Our torch collision sensor does not fit the robot's tool face directly. Design the piece between them.

Robot side, to ISO 9409-1-40-4-M6: a Ø50 rim, a Ø25 H7 recess 6 mm deep, four M6 threads 10 mm deep on a 40 mm circle at 45°, and a Ø6 pin at 0° on the same circle, standing 8 mm proud.

Sensor side: a Ø64 base, 6 mm thick, with a Ø16 pilot 4 mm long. Four M4 screws sit on a 54 mm circle, the first at −25°. A radial slot for a Ø4 dowel goes through the base 27 mm from the centre at 22.5°. All angles count from the robot's pin, anticlockwise as you look from the sensor toward the robot.

The torch must come back to the same place after a change of sensor. Allow for the arm's full load of 6 kg, swung about quickly. The distance between the two faces should stay under 30 mm, since each millimetre costs the wrist torque. The piece lives near the arc; 300 a year.

Everything here lies round one axis, so I turn it from 6061 bar: light on the wrist, and quick to drill from both sides. A short Ø25 spigot centres it on the robot, and a Ø16 bore centres the sensor.

Thickness follows from the screws. The M6 heads must sink below the sensor's base, so they sit 8 mm deep with 12 mm of metal under them, and an M6 × 20 enters the robot by 8 mm. That makes 20 mm between the faces.

The two screw patterns lie close together. With the sensor's threads turned 20° from the M6 holes, about 3 mm of metal is left between counterbore and thread. The M4 threads are 8 mm deep.

Both sides are clocked. A 6.1 mm hole, 10 mm deep, takes the robot's pin, and a Ø4 dowel pressed 6 mm deep fits the sensor's slot. The outside grows from 52 mm at the robot to 64 mm under the sensor's base.

CAD program (CadQuery, mm):

```python
"""Torch adapter."""

import math
import cadquery as cq

LEAD_IN = 0.5
PILOT_PLAY = 0.04
PITCH = {3: 0.5, 4: 0.7, 5: 0.8, 6: 1, 8: 1.25, 10: 1.5, 12: 1.75, 16: 1.5, 25: 1.5, 32: 1.5, 40: 1.5}
CLEAR = {3: 3.4, 4: 4.5, 5: 5.5, 6: 6.6, 8: 9, 10: 11, 12: 13.5, 16: 18}


def polar(r, angle):
    return r * math.cos(math.radians(angle)), r * math.sin(math.radians(angle))


def ring(circle, count, start=0):
    return [polar(circle / 2, start + 360 * k / count) for k in range(count)]


SMALL_DOWEL = (4, 12)  # diameter and length; it clocks the collision sensor
ADAPTER_L = 20
PILOT_R = (25 - PILOT_PLAY) / 2
SENSOR_PIN_OUT, SENSOR_PIN_TURN = 27, 22.5  # the sensor's pilot centres it, and this pin clocks it in a radial slot

# (radius, z) along the outside, then back down the bore, with a lead-in on every proud corner
profile = [
    (PILOT_R - LEAD_IN, -4),
    (PILOT_R, -4 + LEAD_IN),
    (PILOT_R, 0),
    (26 - LEAD_IN, 0),
    (26, LEAD_IN),
    (26, 5),
    (32 - LEAD_IN, 5),
    (32, 5 + LEAD_IN),
    (32, ADAPTER_L - LEAD_IN),
    (32 - LEAD_IN, ADAPTER_L),
    (8 + LEAD_IN, ADAPTER_L),
    (8, ADAPTER_L - LEAD_IN),
    (8, -4 + LEAD_IN),
    (8 + LEAD_IN, -4),
]

adapter = cq.Workplane("XZ").polyline(profile).close().revolve(360, (0, 0, 0), (0, 1, 0))

# Flange screws, sensor taps and sensor dowel, from the top
adapter = (
    adapter.faces(">Z")
    .workplane(origin=(0, 0, ADAPTER_L))
    .pushPoints(ring(40, 4, 45))
    .cboreHole(CLEAR[6], 11, 8)
    .pushPoints(ring(54, 4, -25))
    .cboreHole(4 - PITCH[4], 4, 8, depth=8 + 2 * PITCH[4])
    .pushPoints([polar(SENSOR_PIN_OUT, SENSOR_PIN_TURN)])
    .hole(SMALL_DOWEL[0], SMALL_DOWEL[1] / 2)
)

# Flange pin, from below
adapter = adapter.cut(cq.Workplane("XY").center(20, 0).circle(6.1 / 2).extrude(10))

result = adapter
```
